Our toy handset transmits at 27 MHz and needs its radiating conductor, 100,000 a year.

It stands inside a soft plastic sleeve, 190.5 mm long with a 1.3 mm bore. Call the sleeve's lower end zero, with up positive. A cap closes the upper end, so nothing may stand out there. The case holds the sleeve's lowest 8 mm. Below zero, it leaves a passage 1.8 mm wide for 1.5 mm, and is open from there down.

The circuit board lies parallel to the sleeve. Its near face is 5.8 mm in front of the sleeve's axis, and it is 1.6 mm thick. The conductor is soldered into a 1.5 mm hole in it, 7 mm below zero.

The sleeve is too soft to stand by itself, so the conductor has to hold it up. Children will bend it and pack it badly, and it should come back straight.

At 27 MHz a quarter wave is 2.8 m, so every millimetre of length helps, and the conductor fills the sleeve to 1 mm below its top. It runs straight for 194 mm, from there down to its bend. The 1 mm is left for cutting: with a flush end, a wire 0.5 mm too long stands out by 0.5 mm and holds the cap off. It costs only 0.5% of the length.

It also has to be the spine of the sleeve. Spring steel wire of 1.2 mm slides into the 1.3 mm bore. At about 1,500 MPa it stands 0.75% of strain, so it can be bent round a radius of 0.6 / 0.0075 = 80 mm and still spring back. Copper wire would stay bent.

One bend at the lower end, with a 2.5 mm radius, turns the wire toward the board. It passes through the hole and ends 1 mm beyond, enough for a solder joint. The wire is tinned, because bare steel takes solder badly. Cutting and one bend are all the shaping it needs.

Held only by the sleeve and the 1.8 mm passage, the wire breaks its solder joint. Bent to the 80 mm radius where it leaves the case, the wire carries 200,000 x 0.102 / 80 = 255 N mm. The soft sleeve and the loose passage hardly hold its foot, so most of this reaches the joint, 15 mm below: up to 255 / 15 = 17 N, on a leg that stands 5.8 mm off the board. That makes about 100 N mm, and in a hole 1.6 mm deep it loads the solder with 4 x 100 / (1.2 x 1.6²) = 130 MPa, where solder breaks at about 40. So the case has to take this load, and its designer is asked for a grip: the two halves close on the wire at 1.2 mm, over a length of 8 mm. That loads their ABS with 4 x 255 / (1.2 x 8²) = 13 MPa, where it stands about 40; a grip of 4 mm would load it with 53. The bend leaves no room for 8 mm below zero, so the grip runs from the passage's lower end to 6.5 mm above zero, and the collar round the sleeve rises by as much. The sleeve's designer is asked to start it 6.5 mm higher and make it 184 mm long; its top stays where it is, and the wire needs no other length for this. In a case without the grip, the joint is too weak.

The model, in FreeCAD:

```python
"""Antenna. y is up, and the brief's zero is at y = 90; z points from the sleeve's axis to the board."""

import FreeCAD as App
import Part
from FreeCAD import Vector

BLOCK_BAY = (13.5, 26.0, 28.9, 19.6)  # one 9 V block, IEC 6LR61
BAY_WALL = 1.2
BOARD_T = 1.6
HALF_W = 50
ARCH_Y = 40
HALF_T = 15
ANTENNA_TOP = 283
TIP_L = 12
ANTENNA_D = 1.2
ANTENNA_Y = 83
ANTENNA_R = 2.5
TIP_DEEP = 9.5
GRIP_TOP = 6.5  # above zero: the case is asked to grip the wire up to here, and the sleeve to start here
SLEEVE_Y = (ARCH_Y + HALF_W + GRIP_TOP, ANTENNA_TOP - TIP_L + TIP_DEEP)
WIRE_TOP = SLEEVE_Y[1] - 1  # room under the cap for a wire cut a little long
SENDER_Z = BLOCK_BAY[3] + BAY_WALL - HALF_T
ANTENNA_LEG = SENDER_Z + BOARD_T + 1

bend_y = ANTENNA_Y + ANTENNA_R
straight = Part.makeCylinder(ANTENNA_D / 2, WIRE_TOP - bend_y, Vector(0, bend_y, 0), Vector(0, 1, 0))
circle = Part.makeCircle(ANTENNA_D / 2, Vector(0, bend_y, 0), Vector(0, -1, 0))
bend = Part.Face(Part.Wire(circle)).revolve(Vector(0, bend_y, ANTENNA_R), Vector(-1, 0, 0), 90)
leg = Part.makeCylinder(ANTENNA_D / 2, ANTENNA_LEG - ANTENNA_R, Vector(0, ANTENNA_Y, ANTENNA_R))

result = straight.multiFuse([bend, leg]).removeSplitter()
Part.show(result)
```
